The worm of a valve actuator is turned through this gear, the last of three 4:1 steps from the motor. Datum: the front face of the worm's bearing; distances count forward along the worm.

- Worm end: Ø9.98, with a 3 mm wide key, 10 mm long and 1.2 mm proud. A circlip's rear face is at 10.1 mm.
- Bearing: only its inner ring turns, and that is about Ø15.4 at the datum.
- A fixed plate, with a Ø21 hole round the worm, ends at 3.5 mm.
- Driving pinion: 16 teeth, module 0.8, 20°, profile shift +0.3, 32 mm away, from 3.65 to 11.65 mm. Another gear turns in front of 11.65 mm.
- Torque, losses ignored: 0.12 N·m x 64 = 7.7 N·m, and twice that with the motor stalled.
- About 12 rpm, greased.
- 3,000 a year.

The teeth have to run in front of the plate while the gear bears on a ring behind it. A hub bridges the two. It is Ø15, so it presses on the bearing's inner ring alone and passes the plate's hole with 3 mm all round. Its full length of 10.1 mm fills the space up to the circlip.

That length also serves the key. Stalled, the worm takes 15.4 N·m / 5 mm = 3.1 kN, and 3,100 / (10 x 1.2) gives about 260 MPa on the key's side. A shorter hub would raise it.

The rim has 64 teeth, 6 mm wide, from 4.1 to 10.1 mm: 0.6 mm clear of the plate and wholly within the pinion's width. A shift of −0.3 answers the pinion's +0.3 and keeps the 32 mm centres. The worst tooth force is 15.4 / 0.0256 = 600 N.

The blank is turned from quenched and tempered 42CrMo4. The hub lies far below the tooth roots, so the hob runs out freely. The keyway is broached, and the teeth are nitrided against wear.

The part in build123d (millimetres):

```python
"""Drive gear."""

import math
from collections import namedtuple
from build123d import *

TOP = Plane.XY
UP = (Align.CENTER, Align.CENTER, Align.MIN)
CUT = Mode.SUBTRACT


def polar(radius, angle):
    return radius * math.cos(math.radians(angle)), radius * math.sin(math.radians(angle))


MODULE = 0.8
GEAR_Z = 64
SHIFT = 0.3
BACKLASH = 0.06
GEAR_BORE = 10
DRIVE_GEAR_W, DRIVE_GEAR_L, DRIVE_HUB_D, HUB_FILLET = 6, 10.1, 15, 0.8
WORM_SHOULDERS = (-33, 29)
BEARING_W = 8
DRIVE_GEAR_AT = WORM_SHOULDERS[1] + BEARING_W
Key = namedtuple("Key", "w length seat sunk proud at")  # DIN 6885: length of its seat, depths of the keyways in shaft and hub, place of the middle
GEAR_KEY = Key(3, 10, 13, 1.8, 1.4, DRIVE_GEAR_AT + DRIVE_GEAR_L / 2)  # square ends, so that it bears along the whole hub


def keyed_bore(key, d):
    Cylinder(d / 2, 100, mode=CUT)
    Box(d / 2 + key.proud, key.w, 100, align=(Align.MIN, Align.CENTER, Align.CENTER), mode=CUT)


def gear_radii(teeth, shift):
    """Root, pitch and tip radius."""
    return [MODULE * (teeth / 2 + k) for k in (shift - 1.25, 0, shift + 1)]


def involute(teeth, shift):
    """A 20 degree gear's section, with a gap on +x."""
    root, pitch, tip = gear_radii(teeth, shift)
    pressure = math.radians(20)
    base = pitch * math.cos(pressure)
    foot = max(root, base)
    thick = MODULE * (math.pi / 2 + 2 * shift * math.tan(pressure)) - BACKLASH

    def flank(tooth, side, radius):
        roll = math.acos(min(base / radius, 1))
        half = thick / 2 / pitch + math.tan(pressure) - pressure - math.tan(roll) + roll
        return polar(radius, 360 * (tooth + 0.5) / teeth + side * math.degrees(half))

    with BuildSketch() as section:
        with BuildLine():
            for k in range(teeth):
                for side in (-1, 1):
                    ThreePointArc(*[flank(k, side, r) for r in (foot, (foot + tip) / 2, tip)])
                    if foot > root:
                        Line(flank(k, side, root), flank(k, side, foot))
                RadiusArc(flank(k, -1, tip), flank(k, 1, tip), -tip)
                RadiusArc(flank(k, 1, root), flank(k + 1, -1, root), -root)
        make_face()
    return section.sketch


with BuildPart() as gear:
    Cylinder(DRIVE_HUB_D / 2, DRIVE_GEAR_L, align=UP)
    extrude(TOP.offset(DRIVE_GEAR_L - DRIVE_GEAR_W) * involute(GEAR_Z, shift=-SHIFT), DRIVE_GEAR_W)
    fillet(gear.faces().filter_by(Axis.Z).sort_by(Axis.Z)[1].inner_wires().edges(), HUB_FILLET)
    keyed_bore(GEAR_KEY, GEAR_BORE)

result = gear.part
```
